Give a museum figure's bare upper arm the shape of a limb. One piece covers half of the round, and the same piece must serve on the other half.
- Datum: the shoulder pin's axis, along the arm.
- The core is a 36 mm aluminium tube with a 5 mm wall. It has M4 threads at 125 and 240, on top and underneath.
- Metal joint collars, 66 in diameter, end at 72 and start again at 291. They stay in view and must not be touched.
- The limb should look fuller than its joints, with a soft swell and hidden screw heads.
- It carries only its own weight and a cleaner's hand. The arm should stay light.
- 24 a year, painted, indoors.

A double-curved shell at 24 a year doesn't pay for a mould, and powder printing needs no supports inside it. So it is PA12 with a 2.5 mm wall.

The outline swells from 43 mm radius near the shoulder to 47, and falls to 42 at the elbow. It runs from 84 to 280 mm, which leaves 12 and 11 mm to the collars.

Inside, two half-round ribs, 3 mm thick, sit on the tube at the screws and hold the shell in line. At each rib a 13 mm post takes the screw. Its head bears 5 mm above the tube, deep in an 8.4 mm hole, so it is hardly seen. An M4 × 10 screw then uses the tube's whole 5 mm of wall and doesn't stand out inside.

The shape is symmetrical about its screws, so one print fits top and bottom. Each half stops 4.5 mm short of the parting plane, which leaves an even 9 mm seam along the arm.

The model, in CadQuery:

```python
"""Upper arm cover."""

import cadquery as cq

CLEAR = {2: 2.4, 3: 3.4, 4: 4.5, 5: 5.5, 6: 6.6, 8: 9, 10: 11}
TUBE_D = 36
UPPER_COVER = ([(84, 43), (125, 46), (190, 47), (245, 46), (280, 42)], 9, (125, 240))

COVER_SEAT = TUBE_D / 2 + 5  # where a cover's screws bear
REACH = 45  # ribs and screw posts end inside the wall


def turned(rows):
    """A solid round the x axis, with its radius given along x."""
    return (
        cq.Workplane("XY")
        .moveTo(rows[0][0], 0)
        .lineTo(*rows[0])
        .spline(rows[1:], includeCurrent=True)
        .lineTo(rows[-1][0], 0)
        .close()
        .revolve(360, (0, 0, 0), (1, 0, 0))
    )


def cover(rows, gap, screws, wall=2.5):
    """The half above z = 0 of a limb's cover, on two ribs that sit on the tube."""
    places = [(x, 0) for x in screws]
    body = turned(rows).cut(turned([(x, r - wall) for x, r in rows]))
    for x in screws:
        body = body.union(cq.Workplane("YZ", origin=(x - 1.5, 0, 0)).circle(REACH).extrude(3))
    body = body.union(cq.Workplane("XY").pushPoints(places).circle(13 / 2).extrude(REACH))
    body = body.cut(cq.Workplane("YZ").circle(TUBE_D / 2).extrude(400))
    body = body.cut(
        cq.Workplane("XY", origin=(250, 0, gap / 2)).rect(500, 198).extrude(-99 - gap / 2)
    )

    seats = cq.Workplane("XY", origin=(0, 0, COVER_SEAT)).pushPoints(places)
    body = body.cut(seats.circle(CLEAR[4] / 2).extrude(-10))
    return body.cut(
        cq.Workplane("XY", origin=(0, 0, COVER_SEAT)).pushPoints(places).circle(8.4 / 2).extrude(60)
    )


result = cover(*UPPER_COVER)
```
